Between two feet of a router's base, this part closes the side and takes the push of a truck's fork on its lower edge. The feet are steel tubes 350 high with their undersides 100 above the floor, and there is 1,610 between their facing sides. Above runs a side beam whose bottom is at 450 and whose 24 mm corner radius ends at 474; the part lies against the plane of the beam's outer face. A fork lifts with about 10 kN, at worst 880 from one end. 240 a year are required.

I treat this as a deep beam on edge between the feet. With 10 kN at 880 from one end, the bending moment is 10,000 x 880 x 730 / 1,610 = 4.0 million N·mm. A plate 8 thick and 376 deep has a section modulus of 8 x 376² / 6 = 188,000 mm³, so it sees about 21 MPa. Plain S235 is ample.

The height comes from the beam above. From 100 the plate rises to 476, 2 mm past the end of the beam's corner radius, so its top edge meets flat metal and closes the gap.

The length is 1,608, for welds to the feet at both ends. The full 1,610 would leave no play at all between feet that already stand welded, and a tube slightly wide or out of place would keep the plate out. At 1,608 there is a gap of 1 at each end for the weld to bridge. The plate is a plain rectangle, laser cut, with no holes to let dust in.

The model, in FreeCAD:

```python
"""Skirt. Its lower edge is z = 0, which is 100 above the floor."""

import FreeCAD as App
import Part
from FreeCAD import Vector

FOOT_PITCH = 1790
CROSS_W = 180
SKIRT_T, SKIRT_H = 8, 376
SKIRT_GAP = 1  # at each end, so that the plate enters between the welded feet; the weld bridges it

length = FOOT_PITCH - CROSS_W - 2 * SKIRT_GAP

result = Part.makeBox(length, SKIRT_T, SKIRT_H, Vector(-length / 2, -SKIRT_T / 2, 0))
Part.show(result)
```
